The last gear of a small wheel drive turns the axle.
- It meshes with a 12-tooth pinion of module 0.5, 20° pressure angle and profile shift +0.3, 12 mm away. The ratio is 3:1.
- Distances along the axle are from the gearbox's joint. The pinion's teeth run from 12.5 to 16.5. Another gear's face lies at 12.5 and overlaps this one; the gearbox wall is at 17.
- The axle's seat is 4 mm across, knurled, and ends at 16.0.
- Peak torque is 0.08 N m at 86 rpm, with no upkeep.
- 400,000 a year.

A ratio of 3:1 on 12 teeth makes 36, with a pitch diameter of 18. The pinion is shifted by +0.3, so I shift this gear by −0.3, which keeps the centres at 12 mm.

The peak puts 0.08 / 0.009 = 8.9 N on a tooth. With 3 mm of face and a form factor of 0.3 the root sees about 20 MPa, within reach of acetal, which also runs with little grease. Injection moulding gives the teeth finished.

Between the neighbour's face and the wall are 4.5 mm. Teeth and hub take 3.8 and leave 0.5 on one side and 0.2 on the other. The hub, 7 across, stands 0.8 proud, so that it meets the wall before the teeth do. Its bore is 3.96, a press fit on the knurl, with a lead-in at the start. A ring recess 1.2 deep thins the web to 1.8, so that it cools about as fast as the rim.

The part in CadQuery (millimetres):

```python
"""Axle gear. z = 0 is its face beside the neighbouring gear, 13.0 from the gearbox's joint; z runs toward the wall."""

import math
import cadquery as cq

MODULE = 0.5
WHEEL = 36
SHIFT = 0.3
BACKLASH = 0.1
WHEEL_FACE = 3
WAIST_D = 4


def polar(r, angle):
    return r * math.cos(math.radians(angle)), r * math.sin(math.radians(angle))


def lathed(*corners):
    """A solid of revolution about z from (r, z) corners."""
    return cq.Workplane("XZ").polyline(corners).close().revolve(360, (0, 0), (0, 1))


def gear_plan(teeth, shift):
    """20 degree involute teeth, the first centred on +x; the root lies inside the base circle."""
    pitch, pressure = MODULE * teeth / 2, math.radians(20)
    base, root, tip = pitch * math.cos(pressure), pitch - MODULE * (1.25 - shift), pitch + MODULE * (1 + shift)
    involute = lambda a: math.tan(a) - a
    thick = MODULE * (math.pi / 2 + 2 * shift * math.tan(pressure)) - BACKLASH / 2
    half = lambda r: math.degrees(thick / (2 * pitch) + involute(pressure) - involute(math.acos(base / r)))
    middle, step = 0.6 * base + 0.4 * tip, 360 / teeth
    plan = cq.Workplane("XY").moveTo(*polar(root, half(base) - step))
    for k in range(teeth):
        at = k * step
        plan = (
            plan.lineTo(*polar(root, at - half(base)))
            .lineTo(*polar(base, at - half(base)))
            .threePointArc(polar(middle, at - half(middle)), polar(tip, at - half(tip)))
            .lineTo(*polar(tip, at + half(tip)))
            .threePointArc(polar(middle, at + half(middle)), polar(base, at + half(base)))
            .lineTo(*polar(root, at + half(base)))
        )
    return plan.close()


top, bore = WHEEL_FACE + 0.8, WAIST_D / 2 - 0.02
floor = WHEEL_FACE - 1.2
lean = 1.2 * math.tan(math.radians(5))

gear = gear_plan(WHEEL, -SHIFT).extrude(WHEEL_FACE)
gear = gear.union(cq.Workplane("XY").workplane(offset=WHEEL_FACE).circle(7 / 2).extrude(top - WHEEL_FACE))
gear = gear.cut(
    lathed((7 / 2, WHEEL_FACE), (7 / 2 + lean, floor), (13.4 / 2 - lean, floor), (13.4 / 2, WHEEL_FACE))
)
gear = gear.cut(lathed((0, 0), (bore + 0.3, 0), (bore, 0.3), (bore, top), (0, top)))

result = gear
```
